In a small peristaltic pump, three rollers squeeze a silicone tube against a round track. This part carries the rollers and is driven by the motor.

Heights are above the pump's floor.

- Track radius 19, tube 4.8 outside and 1.6 bore, its middle at 7.5. The rollers must close it to 0.8 of its two walls.
- Rollers: 10 diameter, 7.6 long, bore 3.1, on stainless pins 3 × 14.
- Motor shaft: 5 diameter, ends at 10, with a flat 0.5 deep along its last 15.
- A bronze bush above, bore 4, from 15 to 23.
- Rollers push outward with about 25 N; torque up to 0.13 N m at about 15 rpm.
- A split tube can wet it with saline or dilute bleach.
- It must come off the shaft for service.

Two go into each instrument, 800 a year.

A closed gap of 0.8 × 3.2, about 2.55 mm, puts the pins at 19 − 2.55 − 5 = 11.45 from the axis. Two discs hold each pin at both ends. They are 32 across and 3 thick, with 8 between them for the 7.6 rollers. The 12 mm hub clears the rollers by 0.45, and the rollers stand 0.45 proud of the discs.

The part is turned from stainless 303, which cuts freely, and then drilled. It stands up only to a leak that is rinsed off soon; saline or bleach left to dry on it will pit it, and inside the pump a leak can dry unseen. So 303 misses this need, and the steel must change to 316. That cuts more slowly but resists saline and a wetting with dilute bleach far better; it should still be rinsed when the split tube is changed. The pin holes are reamed 0.03 under size so that the pins stay put.

The 5 mm bore stops at 9.5 deep, so the rotor stands on the shaft's end and sets its own height, 0.5 above the floor. An M3 set screw bears on the flat; it lies between two pins, where a key can reach it. A journal of 3.96 runs in the bush, so the bush shares the rollers' push with the motor shaft.

The part in build123d (millimetres):

```python
"""Pump rotor. Its origin is on the axis, 7.5 above the pump's floor."""

from build123d import *

ROLLER_R = 11.45
ROTOR = [(16, -7), (16, -4), (6, -4), (6, 4), (16, 4), (16, 7), (1.98, 7), (1.98, 14.7), (1.68, 15)]
ROTOR_BORE, GRUB_Z, TIGHT = 9.5, -1.5, 0.03  # the rotor stands on the end of the shaft; dowels' holes are reamed this much under size
SHAFT = 5
X, Y, Z = Vector(1, 0, 0), Vector(0, 1, 0), Vector(0, 0, 1)
BELOW = (Align.CENTER, Align.CENTER, Align.MAX)
CUT = Mode.SUBTRACT


def facing(way, *point):
    """A place whose z points that way; if that is level, its y points up."""
    return Plane(point, x_dir=X if abs(way.Z) == 1 else Z.cross(way), z_dir=way).location


def turned(profile):
    """A piece of revolution, by its corners (r, z)."""
    with BuildPart() as part:
        with BuildSketch(Plane.XZ):
            Polygon(profile, align=None)
        revolve(axis=Axis.Z)
    return part.part


def bores(places, d, depth):
    """Holes in the open part, each down from a place on its surface."""
    with Locations(places):
        Cylinder(d / 2, depth, align=BELOW, mode=CUT)


with BuildPart() as rotor:
    add(turned([(0, ROTOR[0][1]), *ROTOR, (0, ROTOR[-1][1])]))
    bores(facing(-Z, 0, 0, ROTOR[0][1]), SHAFT, ROTOR_BORE)
    bores(facing(-Z, 0, 0, ROTOR[0][1]), SHAFT - 0.2, ROTOR_BORE + 0.6)
    bores(facing(-Y, 0, -6, GRUB_Z), 3, 6)
    with PolarLocations(ROLLER_R, 3, 90):
        Hole((3 - TIGHT) / 2)

result = rotor.part
```
